- Top half of a toy quadcopter's body, four arms on the diagonals. Heights count from the seam with the lower shell; on each arm x runs outward from the centre, y sideways.
- Shell screws, 1.7 mm, come from below and reach 3.8 mm up, at (41, ±9.6) and (84, 0).
- Motor: 7 mm round at x 104.2, top at 11.9; gives off 2 W. Its two 0.8 mm leads leave toward the centre at 10.9.
- Rotor post: 5.7 mm round at x 114.55, top at 8.8. Its support ring (radius 9 to 10.2, top at 0) must be held down against 0.5 N; a screw into the lower shell at (96.3, 0) holds the drive's inner end.
- Guard: level seat at 3.7; pegs up to 1.6 mm at (116.75, ±8.1), 1.4 mm screw at (127.15, 0), which passes through and threads into the lower shell.
- Red louvre panels: 1.3 mm studs at (49.6, ±9.8) and (74.6, ±6), headed at 3.3.
- Red insert under the roof, its three ribs showing through: 1.45 mm holes 6.1 mm either side of the middle and 0.5 mm toward the tail, underside at 20.8.
- Parts in the lower shell that this one keeps from rising, with 0.1 mm play: the lens holder (top at -6, 28.9 mm ahead of the middle), the switch (top at -6.1, 22.3 mm to the right), the battery door's 2.2 mm pivots (top at -1.3, 33.2 mm behind the middle and 14 mm to either side) and each arm's light board (top at -3.7, at (76, 0)).
- Survives 1 m falls. 100,000 a year.

The shell has to cover, clamp and carry many things, so it is one ABS injection moulding with a 1 mm wall.

A dome 25 mm high makes room for the insert. Each motor gets a round hump 13.4 mm high, which leaves 0.5 mm over the can; 1 mm slits on both sides let its heat out. A collar with a 6 mm hole lets the rotor post through with about 0.15 mm all round.

Three 0.9 mm ribs an arm end level with the seam and hold the drive's ring down. The screw bosses are 3.6 mm with 1.35 mm pilots, and end at the seam too, so the screws pull the shells together there.

The louvre panels' studs pass through 1.45 mm holes into bosses that end at 3.3 mm, where a heated tool can head them. For the insert the shell has two 1.3 mm studs of its own, headed to 2.4 mm. Neither the panels nor the insert need glue or a fastener that shows.

The model, in build123d:

```python
"""Upper shell."""

import functools
import math
from build123d import *

WALL = 1.0
RIB = 0.9
DRAFT = 1.0
PLAY = 0.1
CORNER_R = 0.5
ROOT_R = 0.25
ARMS = (225, 315, 45, 135)  # front right, front left, rear left, rear right
ROTOR_PITCH = 162
ROTOR_X = ROTOR_PITCH / math.sqrt(2)
WAIST, FLANK_WAIST = 35, 36
RIM = ((35, 28), (110, 9), (33.5, 0), (36, 28), (3, 0), (20, -20), (33, -8))
FLANK = ((37, 28), (60, 4), (20, 0), (140, 10), (11, 0), (26, -42), (10, 0))
BAND_H, BAND_ROUND, BAND_DRAFT = 3.7, 2, 2
FLANK_ANGLE, CROWN_H, CROWN_SLOPE = 37, 14.1, 0.085
DOME_AT, DOME_R, DOME_LONG = (0, 0.5, 3), 22, 27.5
PANEL_DEPTH, PANEL_LEDGE_X = 0.5, 31
PANEL_CORNERS = ((12, -3.3), (38, -3.3), (41, 7), (41.5, 11))
VENTS, VENT_SIZE, VENT_SLANT = ((31.4, 4.4), (34.4, 3.9)), (1, 5.4), -11
CANOPY_MIDDLE = (((-4.7, -11), (0, -16.4), (4.7, -11)), ((3.8, 18), (0, 20.5), (-3.8, 18)))
CANOPY_SIDE = ((7.8, -16), 1.6), ((13.4, -11), 5), ((13.3, 10), 8), ((11.6, 24), 1.3), ((7.6, 9), 8)  # corners and their radii
POD_ROOT_H = 2  # collar, hump and ramp rise from inside the pod
COLLAR_D, COLLAR_FOOT_D, COLLAR_H = 8.8, 9.4, 7.5
HUMP_D, HUMP_FOOT_D, HUMP_H, HUMP_EYE_D = 9.4, 12.8, 13.4, 2
HUMP_SLIT_Y, HUMP_SLIT_H = 3.2, 6.6  # the slits run out through the hump's rounded rim
RAMP_X, RAMP_W, RAMP_H, RAMP_HOLES, RAMP_HOLE_D = (82, 94.5), 4.8, 12.6, (89.6, 92.4), 1.3
LOUVRE_WINDOW = ((51.2, 6.2), (71, 4.4), (72.2, 7.4), (52.4, 9.4))  # behind the louvres
LOUVRE_STUDS, LOUVRE_STAKE_H = ((49.6, 9.8), (74.6, 6)), 3.3
CANOPY_STUDS = ((-6.1, 0.5), (6.1, 0.5))
CANOPY_STAKE_H = 20.8
STUD_D, STUD_HOLE_D, STAKE_D, STAKE_T, STAKE_BOSS_D = 1.3, 1.45, 2.4, 0.6, 3.3
BELLY_W = 29
LENS_H = -10
HINGE_Y = 33.2
HINGE_H = -2.4
PIVOT_D = 2.2
SHELL_SCREW = (1.7, 5)
GUARD_SCREW = (1.4, 8)
SHELL_SCREWS, SHELL_SEAT_H = ((41, 9.6), (41, -9.6), (84, 0)), -1.2
BOSS_D = 3.6
PILOT_D = 1.35
GUIDE_H = 1.4  # height of the lower shell's guide tabs; ribs and bosses at the rim are drawn as far past the seam, and cut off level with it
MODULE = 0.3
PINION_TEETH = 9
GEAR_TEETH = 60
CENTRES = MODULE * (PINION_TEETH + GEAR_TEETH) / 2
MOTOR_X = ROTOR_X - CENTRES
POST_D = 5.7
RING_R = (9, 10.2)
RING_SEATS = (-50, 0, 50)
GUARD_SCREW_R = 12.6
GUARD_PEG = (2.2, 8.1)
GUARD_PEG_D = 1.6
THIN_BOARD = 0.8
LIGHT_H = -4.5
LIGHT_KEEPER_X = 76
HOLDER_W = 8
HOLDER_YS = (-30.8, -27)
SWITCH_X = -22.3
SWITCH_H = -10.8
SWITCH_SIZE = (4.4, 8.6, 4.7)


def tan(angle):
    return math.tan(math.radians(angle))


def heading(angle):
    return Vector(1, 0).rotate(Axis.Z, angle)


def on_arms(*shapes):
    """Copies of an arm's features on all four arms."""
    return [shape.rotate(Axis.Z, arm) for arm in ARMS for shape in shapes]


def round_rotor(shape):
    """Copies of a rib at the seats of the carrier's ring."""
    return [shape.rotate(Axis.Z, angle).translate((ROTOR_X, 0)) for angle in RING_SEATS]


def both_sides(*points):
    return [(x, side * y) for x, y in points for side in (1, -1)]


def peg(x, y, root, tip, d, draft=DRAFT):
    """A round boss or hole along z, of diameter d at its tip and wider toward its root."""
    way, high = Plane((x, y, root), z_dir=(0, 0, tip - root)), abs(tip - root)
    return Solid.make_cone(d / 2 + high * tan(draft), d / 2, high, way) if draft else Solid.make_cylinder(d / 2, high, way)


def wedge(*ends):
    """A flat-sided block between two level rectangles (x0, x1, y0, y1, z)."""
    a, b = ([(x0, y0, z), (x1, y0, z), (x1, y1, z), (x0, y1, z)] for x0, x1, y0, y1, z in ends)
    return Solid(Shell([Face(Wire.make_polygon(points)) for points in (a, b, *[(a[k - 1], a[k], b[k], b[k - 1]) for k in range(4)])]))


def pad(xs, ys, root, tip, draft=DRAFT):
    """A rib, block or pocket along z, of the given plan at its tip and wider toward its root."""
    (x0, x1), (y0, y1), grow = sorted(xs), sorted(ys), abs(tip - root) * tan(draft)
    return wedge((x0 - grow, x1 + grow, y0 - grow, y1 + grow, root), (x0, x1, y0, y1, tip))


def about(middle, size):
    return middle - size / 2, middle + size / 2


def prism(face, low, high):
    return Solid.extrude(face.translate((0, 0, low)), (0, 0, high - low))


def turned(*profile):
    """A half section of (radius, height) points, revolved about z."""
    return Solid.revolve(Face(Wire.make_polygon([(r, 0, z) for r, z in profile])), 360, Axis.Z)


def chain(point, angle, legs, inset=0.0):
    """Tangent lines and arcs, shifted to their right by inset: the edges, the end point and the heading there."""
    point, edges = point + heading(angle - 90) * inset, []
    for size, turn in legs:
        if turn:
            arm = heading(angle - 90) * (math.copysign(size, turn) + inset)
            middle, end = (point - arm + arm.rotate(Axis.Z, a) for a in (turn / 2, turn))
            edges.append(Edge.make_three_point_arc(point, middle, end))
        else:
            end = point + heading(angle) * size
            edges.append(Edge.make_line(point, end))
        point, angle = end, angle + turn
    return edges, point, angle


def rim(inset, z):
    """The X-shaped outline of the hull."""
    _, start, angle = chain(heading(45) * WAIST, -45, RIM[:1])
    _, shoulder, last = chain(start, angle, RIM[1:])
    tip = (shoulder.Y / math.cos(math.radians(last)), -2 * (90 + last))
    edges, _, _ = chain(start, angle, [*RIM[1:], tip, *RIM[:0:-1], (RIM[0][0], 2 * RIM[0][1])], inset)
    return Wire(on_arms(*edges)).translate((0, 0, z))


def flank_cut(inset):
    """What lies above the sloping flank between two arms."""
    _, end, last = chain(heading(45) * FLANK_WAIST, -45, FLANK)
    legs, wires, far = [*FLANK[:0:-1], (FLANK[0][0], 2 * FLANK[0][1]), *FLANK[1:]], [], ROTOR_PITCH
    for z in (-2, CROWN_H + 1):
        back = (z - BAND_H) / tan(FLANK_ANGLE) + inset / math.sin(math.radians(FLANK_ANGLE))
        edges, tail, _ = chain(Vector(end.Y, end.X), -90 - last, legs, back)
        outside = Wire.make_polygon([tail, (far, tail.Y), (far, far), (tail.Y, far), (tail.Y, tail.X)], close=False)
        wires.append(Wire([*edges, *outside.edges()]).translate((0, 0, z)))
    return Solid.make_loft(wires, ruled=True)


def crown(inset):
    """The flat cone that tops the hull; inset is the depth under the outside."""
    reach = ROTOR_X + 20
    return turned((0, -1.5), (reach, -1.5), (reach, CROWN_H - inset - reach * CROWN_SLOPE), (0, CROWN_H - inset))


def mid_wall(r):
    """Height of the middle of the crown's wall at r from the centre; the lower shell's floor mirrors it."""
    return CROWN_H - abs(r) * CROWN_SLOPE - WALL / 2


@functools.cache
def hull(inset):
    """Half the hull, from the seam up; an inner one reaches past the seam."""
    with BuildPart() as roof:
        add(crown(inset))
        for cut in on_arms(flank_cut(inset)):
            add(cut, mode=Mode.SUBTRACT)
    with BuildPart() as body:
        add(prism(Face(rim(inset - 0.15, 0)), -2.5, BAND_H - inset))
        fillet(body.edges().group_by(Axis.Z)[-1], BAND_ROUND - inset / 2)
        add(roof.part)
        add(Solid.make_loft([rim(inset + z * tan(BAND_DRAFT), z) for z in (-inset, CROWN_H + 1)], ruled=True), mode=Mode.INTERSECT)
    return body.part


@functools.cache
def dome(inset):
    with BuildPart() as body:
        with BuildSketch(Plane.YZ):
            with Locations(DOME_AT[1:]):
                Ellipse(DOME_LONG - inset, DOME_R - inset)
                Rectangle(3 * DOME_LONG, 2 * DOME_R, align=(Align.CENTER, Align.MIN), mode=Mode.SUBTRACT)
        revolve(axis=Axis(DOME_AT, (0, 1, 0)))
        split(bisect_by=Plane.XY.offset(DOME_AT[2] + 4))
    return body.part


def sunk_panel(inset):
    """What is taken off crown and flank on one side of the dome."""
    rear = [Vector(x, -y).rotate(Axis.Z, 45) for x, y in PANEL_CORNERS]
    front = [Vector(p.X, -p.Y) for p in rear]
    with BuildSketch() as plan:
        with BuildLine():
            Polyline(*rear[::-1], *front)
            ThreePointArc(front[-1], (PANEL_LEDGE_X, 0), rear[-1])
        make_face()
        if inset:
            offset(amount=inset, kind=Kind.INTERSECTION)
    floor = crown(inset + PANEL_DEPTH).cut(flank_cut(inset + PANEL_DEPTH).rotate(Axis.Z, -45))
    return prism(plan.face(), 2, CROWN_H + 2).cut(floor)


def turret(x, foot_d, top_d, high, rim_r, inset):
    """A round tower on a pod: outside, its foot flares into the deck; inside, its roof has a round corner."""
    root, top, foot, deck = POD_ROOT_H - inset / 2, high - inset, foot_d / 2 - inset, BAND_H - PLAY / 3
    waist = foot - (foot_d - top_d) / 2 * (deck - root) / (top - root)
    flare = [(foot, root)] if inset else [(waist + CORNER_R, root), (waist + CORNER_R, deck), (waist, deck)]
    with BuildPart() as tower:
        with BuildSketch(Plane.XZ) as half:
            Polygon((0, root), *flare, (top_d / 2 - inset, top), (0, top), align=None)
            if rim_r or inset:
                fillet(half.vertices().group_by(Axis.Y)[-1].sort_by(Axis.X)[-1], max(rim_r - inset, CORNER_R))
            if not inset:
                fillet(half.vertices().group_by(Axis.Y)[1].sort_by(Axis.X)[0], CORNER_R)
        revolve(axis=Axis.Z)
    return tower.part.translate((x, 0))


def pod_ridges(inset):
    """The ramp over the motor's leads and the bridge from the hump to the collar; the room under them has round corners."""
    root = POD_ROOT_H - inset / 2
    plans = ((RAMP_X[0] + inset, root, RAMP_W / 2 + 0.3 - inset), (RAMP_X[1] + 0.35 * inset, RAMP_H - inset, RAMP_W / 2 - inset))
    ramp = wedge(*[(x, MOTOR_X, -y, y, z) for x, z, y in plans])
    bridge = pad((MOTOR_X + 2, ROTOR_X), about(0, RAMP_W - 2 * inset), root, COLLAR_H - 0.6 - inset, 3)
    if inset == WALL:
        ramp = ramp.fillet(CORNER_R, [e for e in ramp.edges() if e.center().Z > root + 1 and e.center().X < MOTOR_X - 1])
        bridge = bridge.fillet(CORNER_R, bridge.edges().group_by(Axis.Z)[-1].filter_by(Axis.X))
    return ramp, bridge


@functools.cache
def upper_skin(inset):
    """The upper shell as one solid: its outside at inset 0, its room at the wall's thickness."""
    panel = sunk_panel(inset)
    hump, collar = turret(MOTOR_X, HUMP_FOOT_D, HUMP_D, HUMP_H, 1.5, inset), turret(ROTOR_X, COLLAR_FOOT_D, COLLAR_D, COLLAR_H, 0, inset)
    with BuildPart() as skin:
        add(hull(inset))
        add([panel, panel.rotate(Axis.Z, 180)], mode=Mode.SUBTRACT)
        add(on_arms(*pod_ridges(inset)))
        if not inset:
            fillet(skin.edges(Select.NEW), CORNER_R)
        add([dome(inset), *on_arms(hump, collar)])
    return skin.part


def stud_end(x, y, seat, staked):
    """What stands under the seat of a stud: its head when staked, the same volume of stud before."""
    if staked:
        return peg(x, y, seat, seat - STAKE_T, STAKE_D, 0)
    return peg(x, y, seat, seat - STAKE_T * (STAKE_D / STUD_D) ** 2, STUD_D, 0)


def canopy_ribs(inset):
    """Plan of the three ribs on the dome, as prisms."""
    with BuildSketch() as middle:
        with BuildLine():
            front, back = (ThreePointArc(*points) for points in CANOPY_MIDDLE)
            Line(front @ 1, back @ 0)
            Line(back @ 1, front @ 0)
        make_face()
        offset(amount=-inset, kind=Kind.INTERSECTION)
    with BuildSketch() as side:
        with BuildLine():
            FilletPolyline(*[corner for corner, _ in CANOPY_SIDE], radius=[r for _, r in CANOPY_SIDE], close=True)
        make_face()
        offset(amount=-inset)
    low, high = CROWN_H - 6, DOME_AT[2] + DOME_R + 2
    right = prism(side.face(), low, high)
    return [prism(middle.face(), low, high), right, right.mirror(Plane.YZ)]


def hump_slits():
    return [pad(about(MOTOR_X, 1), (side * HUMP_SLIT_Y, side * HUMP_FOOT_D), HUMP_H + 0.5, HUMP_SLIT_H) for side in (1, -1)]


def upper_openings():
    """Slots, vents and holes that pass straight through the upper shell's wall."""
    with BuildSketch() as arm:
        for side in (1, -1):
            Polygon(*[(x, side * y) for x, y in LOUVRE_WINDOW][::side], align=None)
        with Locations([(x, 0) for x in RAMP_HOLES]):
            Circle(RAMP_HOLE_D / 2)
        with Locations((MOTOR_X, 0)):
            Circle(HUMP_EYE_D / 2)
        with Locations((ROTOR_X, 0)):
            Circle(POST_D / 2 + 0.15)
            with Locations(both_sides(GUARD_PEG)):
                Circle(GUARD_PEG_D / 2 + PLAY)
            with Locations((GUARD_SCREW_R, 0)):
                Circle(GUARD_SCREW[0] / 2 + PLAY)
        with Locations(both_sides(*LOUVRE_STUDS)):
            Circle(STUD_HOLE_D / 2)
    with BuildSketch() as vents:
        with Locations([Rot(0, 0, 45) * Pos(x, -y) for x, y in VENTS]):
            Rectangle(*VENT_SIZE, rotation=-VENT_SLANT)
        mirror(about=Plane.XZ)
        mirror(about=Plane.YZ)
    return [*canopy_ribs(-PLAY / 2), *[prism(face, -1, HUMP_H + 1) for face in [*on_arms(*arm.faces()), *vents.faces()]]]


@functools.cache
def upper_moulding():
    """The upper shell up to the seat of its two canopy studs."""
    tip = ROTOR_X + GUARD_SCREW_R
    *inner, outer = [peg(x, y, CROWN_H, 0, BOSS_D) for x, y in SHELL_SCREWS]
    bosses = [peg(x, y, CROWN_H, LOUVRE_STAKE_H, STAKE_BOSS_D) for x, y in both_sides(*LOUVRE_STUDS)]
    bosses += [peg(tip, 0, BAND_H, -GUIDE_H, BOSS_D), pad((tip, tip + 5), about(0, BOSS_D - 1), BAND_H, -GUIDE_H)]
    bosses += round_rotor(pad((RING_R[0] + PLAY, RING_R[1] + 5), about(0, RIB), BAND_H, -GUIDE_H))  # clamp the carrier's ring
    keeper_x = SWITCH_X - (SWITCH_SIZE[0] - RIB) / 2 + 2 * PLAY
    switch_keeper = pad(about(keeper_x, RIB), about(0, SWITCH_SIZE[1] / 2), mid_wall(keeper_x) - PANEL_DEPTH, SWITCH_H + SWITCH_SIZE[2] + PLAY, DRAFT / 2)
    with BuildPart() as room:
        add(upper_skin(WALL))
        add(on_arms(outer, *bosses), mode=Mode.SUBTRACT)
        fillet(room.edges(Select.NEW), ROOT_R)
        add(on_arms(*inner), mode=Mode.SUBTRACT)
    with BuildPart() as shell:
        add(upper_skin(0))
        add(room.part, mode=Mode.SUBTRACT)
        add([*upper_openings(), *on_arms(*hump_slits(), *[peg(x, y, -1, SHELL_SCREW[1] + SHELL_SEAT_H + 0.8, PILOT_D, 0) for x, y in SHELL_SCREWS])], mode=Mode.SUBTRACT)
        # keepers over the lens holder, the switch, the door's pivots and the light boards' free ends, and the canopy's studs
        keepers = [peg(0, sum(HOLDER_YS) / 2, CROWN_H, LENS_H + HOLDER_W / 2 + PLAY, 2)]
        keepers += [pad(about(side * (BELLY_W - RIB) / 2, RIB), about(HINGE_Y, PIVOT_D - 0.2), CROWN_H, HINGE_H + PIVOT_D / 2 + PLAY) for side in (1, -1)]
        studs = [peg(x, y, DOME_AT[2] + DOME_R, CANOPY_STAKE_H, STUD_D, 0) & dome(WALL / 2) for x, y in CANOPY_STUDS]
        add([switch_keeper, *on_arms(peg(LIGHT_KEEPER_X, 0, mid_wall(LIGHT_KEEPER_X), LIGHT_H + THIN_BOARD + PLAY, 2))])
        add(studs + [keeper.cut(flank_cut(WALL / 2).rotate(Axis.Z, 45 if keeper.center().Y > 0 else 225)) for keeper in keepers])
    return shell.part


staked = True

with BuildPart() as shell:
    add(upper_moulding())
    add([stud_end(x, y, CANOPY_STAKE_H, staked) for x, y in CANOPY_STUDS])

result = shell.part
```
